- Highest melody reed of a toy accordion: B5, 988 Hz, sounding on the push.
- Mounted on the bellows side of a 1.9 mm reed plate. All slots in the plate are 3.1 mm wide, and this one may be up to 36 mm long.
- Fixing: one 1.5 mm rivet, 2.8 mm behind the slot's end. Up to 12 mm of plate is free behind that end, and 5 mm to each side of the slot's middle.
- Driven by 0.3 to 1 kPa, and not to be closed by 1.5 kPa.
- It bends 988 times a second while it sounds, so stress at the root matters.
- 100,000 a year; final tuning by hand.

Root stress decides the profile. A flat 0.25 mm blade for 988 Hz would be only 12 mm long and would see 1.76 x 110,000 x 0.25 / 12² = 336 MPa for each millimetre of swing.

Thinning the blade from 0.3 mm at the root to 0.15 mm at the tip takes weight off the moving end, so the same note comes from 13.5 mm. The stress falls to an estimated 213 MPa a millimetre, still to be tested.

The material is phosphor bronze, blanked, set and ground. The 6 mm wide heel stays 0.46 mm thick, and 1 mm radii lead into the 3 mm blade, so there is no sharp corner where it bends. It runs with 0.05 mm a side.

The tip stands 0.17 mm clear. Even a flat blade of the mean thickness, 0.225 mm, would bend only 0.06 mm at 1.5 kPa.

The model, in FreeCAD:

```python
"""Tongue B5."""

import FreeCAD as App
import Part
from FreeCAD import Vector
from math import sqrt

HZ = dict(C3=131, G3=196, B3=247, C4=262, D4=294, E4=330, F4=349, G4=392, A4=440, B4=494, C5=523, D5=587, E5=659, F5=698, G5=784, A5=880, B5=988)
TONGUE_W = 3
PROFILES = [(250, 0.2, 0.44, 102500), (500, 0.25, 0.25, 139000), (1000, 0.3, 0.15, 181000)]
LEAST_SET, SET_HZ = 0.15, 140  # a tip stands clear by LEAST_SET + (SET_HZ / Hz) squared, more than 1.5 kPa bends it
HEEL_W = 6
HEEL_L = 6
HEEL_T = 0.46
HEEL_R = 1
RUN_OUT = 0.5
RIVET_HOLE = 1.6
RIVET_BACK = 2.8


def blade(note):
    """Length of a tongue, its thickness at root and tip, and the gap under its tip."""
    _, root, tip, stiffness = next(row for row in PROFILES if HZ[note] < row[0])
    return round(sqrt(stiffness / HZ[note]), 2), root, tip, LEAST_SET + (SET_HZ / HZ[note]) ** 2


def tongue_outline(note):
    length = blade(note)[0]
    strip = Part.makeBox(TONGUE_W, length + HEEL_R, HEEL_W, Vector(-TONGUE_W / 2, -length, 0))
    heel = Part.makeBox(HEEL_W, HEEL_L - HEEL_R, HEEL_W, Vector(-HEEL_W / 2, HEEL_R, 0))
    corners = [e for e in heel.Edges if abs(e.CenterOfMass.z - HEEL_W / 2) < 1e-4]
    outline = heel.makeFillet(0.4, corners).fuse(strip).removeSplitter()
    necks = [
        e for e in outline.Edges
        if abs(abs(e.CenterOfMass.x) - TONGUE_W / 2) < 1e-4 and abs(e.CenterOfMass.y - HEEL_R) < 1e-4
    ]
    rivet = Part.makeCylinder(RIVET_HOLE / 2, HEEL_W + 2, Vector(0, RIVET_BACK, -1))
    return outline.makeFillet(HEEL_R, necks).cut(rivet)


def make_tongue(note):
    """A ground blade on a thick heel, set up a little so that it starts. Each is centred in its slot as it is riveted."""
    length, root, tip, gap = blade(note)
    points = [(HEEL_L, 0), (HEEL_L, HEEL_T), (RUN_OUT, HEEL_T), (0, root), (-length, gap + tip), (-length, gap), (0, 0)]
    side = Part.makePolygon([Vector(-HEEL_W / 2, y, z) for y, z in points + points[:1]])
    tongue = Part.Face(side).extrude(Vector(HEEL_W, 0, 0))
    root_edges = [e for e in tongue.Edges if e.CenterOfMass.distanceToPoint(Vector(0, 0, root)) < 1e-4]
    return tongue.makeFillet(HEEL_R, root_edges).common(tongue_outline(note))


result = make_tongue("B5")
Part.show(result)
```
